- Carries two rollers that catch a rack shuttle if it drifts sideways. They stand on either side of a rail's lip, and normally touch nothing.
- Datum: a buffer strut's axis line on the frame wall; y runs outward, z is up from midway between the wall screws.
- Wall: M6 screws at y = 33 and at y = 0, both at z = ±11. At y = 0 the lower one goes on into the strut, whose end is 20 mm from the wall, and the upper one into a nut.
- Lip: y = 70.5 to 86.5, lower edge at z = 21. It wanders by 2 mm either way.
- Rollers: 45 mm in diameter, on M10 screws from above. They stand on a face at z = 20, with their treads at z = 27 to 45.
- Loads: 400 N sideways on one roller; 3 kN from the strut into the wall.
- 600 a year.

Two jobs meet here: a rigid arm for the rollers, and a solid packing between strut and wall. A length of 6061 flat bar, 20 × 40 × 133, does both. It needs sawing, one notch and drilling in a jig.

The M10 threads are at y = 45 and 112. With 45 mm rollers that leaves 22 between them for a 16 lip, so 3 on each side against a wander of 2.

The lip's edge is only 1 mm above the bar's top. A notch 30 wide and 13 deep opens that to 14. There, 400 N on the outer roller give about 17 N m on a section 20 × 27, or 7 MPa.

The strut's 3 kN press on 18 × 18 mm, less a 6.6 hole, with 10 MPa. The holes at y = 0 are clear, so their screws pass through; those at y = 33 are tapped.

The part in CadQuery (millimetres):

```python
"""Catch bracket.

The solid's y starts at the bar's inner end, 9 before the strut's axis; x = 0 is the middle of its thickness. The wall is toward -X on one side of the shuttle, and toward +X on the other, where the same piece is turned round.
The y and z in the constants are measured from the shuttle's middle and underside.
"""

import cadquery as cq

BUFFER_Y = 427
BUFFER_Z = 25
ROLLER_YS = (472, 533)
ROLLER_FLOAT = 6  # the gap between the rollers is so much wider than the lip
BRACKET_T, BRACKET_Y, BRACKET_Z, BRACKET_NOTCH = 20, (418, 545), (16, 56), (490, 514, 13)  # the notch clears the rail's lip
BRACKET_SCREW_Y, BRACKET_SCREW_ZS = 460, (BUFFER_Z, 47)
CLEAR = {2: 2.2, 3: 3.4, 4: 4.5, 5: 5.5, 6: 6.6, 10: 10.2}

wider = ROLLER_FLOAT

start, half, (notch_from, notch_to, depth) = BRACKET_Y[0], (BRACKET_Z[1] - BRACKET_Z[0]) / 2, BRACKET_NOTCH

notch = cq.Workplane("XY", origin=(0, notch_from - start, half - depth)).box(
    BRACKET_T, notch_to + wider - notch_from, depth, centered=(True, False, False)
)

part = (
    cq.Workplane("XY")
    .box(BRACKET_T, BRACKET_Y[1] + wider - start, 2 * half, centered=(True, False, True))
    .cut(notch)
    .faces(">Z")
    .workplane(origin=(0, 0, 0))
    .pushPoints([(0, y - start) for y in (ROLLER_YS[0], ROLLER_YS[1] + wider)])
    .hole(10)
)
for y, d in ((BUFFER_Y, CLEAR[6]), (BRACKET_SCREW_Y, 6)):
    part = (
        part.faces(">X")
        .workplane(origin=(0, 0, 0))
        .pushPoints([(y - start, z - BRACKET_Z[0] - half) for z in BRACKET_SCREW_ZS])
        .hole(d)
    )

result = part
```
